This tube is the dry middle section of an underwater vehicle's hull, 190 mm outside and 490 mm long, with 1.0 MPa of sea water around it; 25 are needed a year. A joint ring enters each end by 32 mm, with a 3 mm flange of 184 mm diameter shared with the next section, a 179.9 mm land for the first 12 mm, and then a 177.9 mm land with two 3.53 mm O-rings; six M4 screws hold it 7 mm in, at 30° from the top and every 60°, and a 4 mm pin marks the keel 8 mm in. Measured from the aft end, an M10 x 1 antenna socket with an 18 mm sealing shoulder sits on top at 105 mm and two 14 mm sonar stems enter at 400 mm, 110° either side of the top, while a battery chassis slides in from aft on glides that reach 87.8 mm from the axis and must hang free once home, 36 to 43 mm inside the forward end. Outside, the fittings are screwed to 21 aluminium studs, 8 mm in diameter and 8 mm high, which are welded to the skin.

The tube has to stay round and tight under 1.0 MPa, so I turn it from 6061-T6 tube and hard anodise it. The studs are welded on before the anodising, as the oxide would keep the welding current out. Each half is cut with its socket in one chucking, which keeps land and seal bore true to each other.

The wall is 7 mm, which leaves 6.2 mm of thread under the antenna socket's spot face. It drops to 6 mm in the seal bores, where the hoop stress is 1.0 x 95 / 6 = 16 MPa. An endless tube of that wall would buckle only at about 5 MPa.

Each socket has a 180 mm land, then a 20° ramp down to 178 mm, which squeezes the O-rings gradually. The screw holes stay on the land, outside the seals. A 4.2 mm slot takes the keel pin, and two notches, 14 x 3 mm, let screwdrivers part the joint against the rings' drag.

The middle keeps a 176 mm bore, so the glides run with 0.2 mm to spare. The forward seal bore continues to 46 mm, where they hang 1.2 mm clear.

The model, in CadQuery:

```python
"""Main tube.

Drawn from its aft end, with Y forward and Z up. The stations among the sizes (MAIN_TUBE_Y, MAST_Y and so on) count from the
vehicle's aft tip, 500 behind this tube's aft end; a bearing is an angle round the hull, from the top toward starboard.
The weld studs are bought parts and are not drawn here.
"""

import math
import cadquery as cq

HULL_R = 95
TUBE_BORE_R = 88  # 7 wall
MAIN_TUBE_Y = 500
NAV_TUBE_Y = 990  # the lathe takes 500, so the mid-body is two tubes
EDGE = 0.5  # lead-in chamfers
RIM_BREAK = 0.25  # the chamfer round each notch, port and seat in the skin
JOINT_R = 90
JOINT_STEP = 1
SPIGOT_LENGTH = 32
SPIGOT_LAND = 12
JOINT_SCREW_AT, JOINT_SCREW_SEAT, JOINT_BEARINGS = 7, 4, range(30, 360, 60)  # seats and threads are masked, so the screws bond each section to the anode
RING_FLANGE_R, RING_FLANGE = 92, 3
INDEX_BEARING = 180
INDEX_AT = 8
INDEX_PIN = (4, 10)
PRY_BEARINGS, PRY_NOTCH = (120, 300), (14, 3)  # two screwdrivers part a joint against the drag of its O-rings
PORT, PORT_FACE_D, PORT_SEAT_R = 10, 19, 94.2
STEM_D = 14
GLIDE_ROOM = 46
MAST_Y = 605
ARRAY_Y = 765
ARRAY_BEARINGS = (110, -110)
ARRAY_STEM = 135

LENGTH = NAV_TUBE_Y - MAIN_TUBE_Y
ENDS = ((0, 1), (LENGTH, -1))  # each mouth's y and the way into the tube


def ray(bearing, r=1, y=0):
    """The point r from the hull's axis on a bearing."""
    return cq.Vector(r * math.sin(math.radians(bearing)), y, r * math.cos(math.radians(bearing)))


def facing_out(bearing, r, y):
    """A workplane r from the hull's axis that faces outward on a bearing, with its own y forward."""
    return cq.Workplane(cq.Plane(ray(bearing, r, y), ray(bearing + 90), ray(bearing)))


def socket(y, way):
    """A hull joint's female outline, from its mouth at y inward, with a 20 degree ramp for the O-rings; it stops a joint ring."""
    step = RING_FLANGE / 2 + 0.05
    points = [(RING_FLANGE_R + EDGE, 0), (RING_FLANGE_R + EDGE, step),
              (JOINT_R + EDGE, step), (JOINT_R, step + EDGE), (JOINT_R, SPIGOT_LAND + 0.2),
              (JOINT_R - JOINT_STEP, SPIGOT_LAND + 3), (JOINT_R - JOINT_STEP, SPIGOT_LENGTH + EDGE)]
    return [(r, y + way * along) for r, along in points]


def is_rim(edge):
    """Whether an edge bounds an opening in the skin, rather than being the skin's seam or one of its ends."""
    in_skin = all(abs(math.hypot(p.x, p.z) - HULL_R) < 0.005 for p in edge.positions((0, 0.3, 0.6, 1)))
    middle = edge.Center()
    return in_skin and middle.x < HULL_R - 1 and EDGE + 0.01 < middle.y < LENGTH - EDGE - 0.01


# the outside has broken edges that show as seams
outline = [(HULL_R - EDGE, 0), (HULL_R, EDGE), (HULL_R, LENGTH - EDGE), (HULL_R - EDGE, LENGTH),
           *socket(LENGTH, -1)[:-1],
           (JOINT_R - JOINT_STEP, LENGTH - GLIDE_ROOM), (TUBE_BORE_R, LENGTH - GLIDE_ROOM - 1),
           (TUBE_BORE_R, SPIGOT_LENGTH + EDGE + 1),
           *socket(0, 1)[::-1]]
tube = cq.Workplane("XY").polyline(outline).close().revolve(360, (0, 0, 0), (0, 1, 0))

# the mast's port, with its flat seat
tube = (
    tube.copyWorkplane(facing_out(0, PORT_SEAT_R + 4, MAST_Y - MAIN_TUBE_Y))
    .cboreHole(PORT, PORT_FACE_D, 4, 4 + 9)
)

# the index pin's slot and the pry notches in each socket's mouth, each drawn on a plane just inside the wall
for y, way in ENDS:
    tube = (
        tube.copyWorkplane(facing_out(INDEX_BEARING, JOINT_R - 1, y + way * (INDEX_AT / 2 - 1)))
        .slot2D(INDEX_AT + INDEX_PIN[0] + 3, INDEX_PIN[0] + 0.2, 90)
        .cutBlind(12)
    )
    for b in PRY_BEARINGS:
        tube = (
            tube.copyWorkplane(facing_out(b, JOINT_R - 1, y))
            .slot2D(PRY_NOTCH[0], 2 * PRY_NOTCH[1])
            .cutBlind(12)
        )

# the square-walled openings in the skin
tube = tube.edges().filter(is_rim).chamfer(RIM_BREAK)

# the joint screws; the skin stands 1 over their heads
for y, way in ENDS:
    for b in JOINT_BEARINGS:
        tube = (
            tube.copyWorkplane(facing_out(b, JOINT_R + JOINT_SCREW_SEAT + 1, y + way * JOINT_SCREW_AT))
            .cskHole(4.5, 9 + 2 * 1, 90, 6 + 1)
        )

# the arrays' stems
for b in ARRAY_BEARINGS:
    tube = (
        tube.copyWorkplane(facing_out(b, HULL_R, ARRAY_Y + ARRAY_STEM - MAIN_TUBE_Y))
        .cskHole(STEM_D, 15.6, 90, 10)
    )

result = tube
```
